- The tool side of a robot's force sensor: it takes the tool's load, 300 N and 30 N m, into the sensor's moving hub.
- Datum: the tool face, z toward the sensor.
- Tool: ISO 9409-1-50-4-M6, with four M6 on a 50 mm circle, their screws reaching 7 mm in, a 31.46 mm pilot 2 mm high, and a 6 mm dowel at radius 25 mm. The pilot centres and the dowel only clocks.
- Hub: 22 mm across, face at z 8, three M4 threads on a 14 mm circle and three 3 mm dowels on a 16 mm circle, standing 4.2 mm out.
- Angles about z: tool dowel 90°; M6 45°, 135°, 225° and 315°; hub dowels 0°, 120° and 240°; hub threads 60°, 180° and 300°.
- Round the hub, the sensor's fixed underside is also at z 8, inside a recess 63.6 mm across, whose wall reaches down to z 2.5.
- 30 N m tilts the hub by 0.3°. At about 45 N m the plate must meet a stop.
- The gap to the recess must keep out splashes without hindering the hub.
- Needed: 3,000 a year.

The tool face is fixed by its standard, so the work lies in the back. The plate is turned from 6061-T6, drilled, milled for its dowel slot, and anodised black.

It is 63 mm across and touches only the hub. Outside the hub the back lies 0.25 mm lower. At 30 N m the rim moves 31.5 × tan 0.3° = 0.16 mm, and at 45 N m 0.25 mm. The rim itself is then the overload stop, with no added piece.

An O-ring of 1.5 mm cord sits in a groove with a 61 mm root. It has 1.3 mm of radial room, a light squeeze that seals and still gives way.

Twist goes through the three dowels: 30 / (3 × 0.008) = 1,250 N each, about 100 MPa on the holes. The M4 heads are sunk in the floor of the 31.5 mm recess, below the tool's pilot. The 6 mm dowel enters a radial slot, so it can't fight the pilot.

The M6 threads run right through, where the plate is 7.75 mm thick. The tool's screws must reach no more than 7 mm in: past 8 mm they would press on the sensor's underside, and it would read false.

The part in OpenSCAD (millimetres):

```openscad
// Sensor plate. z points toward the sensor; the tool face is at z = -35.5, and the hub's face at -27.5.

$fn = 96;
eps = 0.01;

DOWEL = 3;
DOWEL_PLAY = 0.02;
LEAD_IN = 0.4;
CLEAR_M4 = 4.5;
DOWEL_FLOAT = 0.4;
ISO_SPIGOT = 63;
ISO_PCD = 50;
ISO_PILOT = 31.5;
ISO_DOWEL = 6;
SENSOR_FACE = -35.5;
SENSOR_PILOT_Z = SENSOR_FACE + 2.5;
SENSOR_SEAL = 61;
SENSOR_GROOVE = 2;
SENSOR_SEAL_Z = -30.2;
FLEX_GAP = 0.25;
FLEX_END = -27.5;
FLEX_HUB = 22;
FLEX_PCD = 14;
FLEX_DOWEL_PCD = 16;

// Places on a bolt circle; the first lies half a pitch from x.
module circle_of(pcd, count, z = 0, start = undef) {
    first = is_undef(start) ? 180 / count : start;
    for (k = [0 : count - 1])
        rotate([0, 0, first + 360 * k / count])
            translate([pcd / 2, 0, z])
                children();
}

// A hole down z from the origin.
module drill(d, depth) {
    translate([0, 0, -depth])
        cylinder(d = d, h = depth + eps);
}

// Clearance hole with a seat for an ISO 10642 head.
module countersink(m, clear, depth) {
    drill(clear, depth);
    translate([0, 0, -0.62 * m])
        cylinder(r1 = m / 2, r2 = 1.12 * m + eps, h = 0.62 * m + eps);
}

ISO_DOWEL_AT = [0, ISO_PCD / 2];
SEAL_GROOVE = [SENSOR_SEAL_Z - SENSOR_GROOVE / 2, SENSOR_SEAL_Z + SENSOR_GROOVE / 2];

// Repeats the ISO 9409-1-50-4-M6 face. An O-ring seals its rim, which meets the sensor's fixed underside at 1.5 times the rated moment.
module sensor_plate_section() {
    r = ISO_SPIGOT / 2;
    root = SENSOR_SEAL / 2;
    low = SEAL_GROOVE[0];
    high = SEAL_GROOVE[1];
    polygon([
        [0, SENSOR_PILOT_Z],
        [ISO_PILOT / 2, SENSOR_PILOT_Z],
        [ISO_PILOT / 2, SENSOR_FACE + LEAD_IN],
        [ISO_PILOT / 2 + LEAD_IN, SENSOR_FACE],
        [r - LEAD_IN, SENSOR_FACE],
        [r, SENSOR_FACE + LEAD_IN],
        [r, low],
        [root, low],
        [root, high],
        [r, high],
        [r, FLEX_END - FLEX_GAP],
        [FLEX_HUB / 2, FLEX_END - FLEX_GAP],
        [FLEX_HUB / 2, FLEX_END],
        [0, FLEX_END]
    ]);
}

// The pilot centres the tool, so the dowel only clocks it, and has room along the radius
module clocking_slot() {
    translate(ISO_DOWEL_AT)
        hull()
            for (y = [-DOWEL_FLOAT, DOWEL_FLOAT])
                translate([0, y])
                    circle(d = ISO_DOWEL + DOWEL_PLAY);
}

module plate() {
    difference() {
        rotate_extrude($fn = 192)
            sensor_plate_section();

        circle_of(ISO_PCD, 4, FLEX_END)
            drill(6, 10);

        translate([0, 0, SENSOR_FACE - eps])
            linear_extrude(FLEX_END - SENSOR_FACE + 2 * eps)
                clocking_slot();

        circle_of(FLEX_DOWEL_PCD, 3, FLEX_END, 0)
            drill(DOWEL + DOWEL_PLAY, 10);

        circle_of(FLEX_PCD, 3, SENSOR_PILOT_Z)
            rotate([180, 0, 0])
                countersink(4, CLEAR_M4, 10);
    }
}

plate();
```
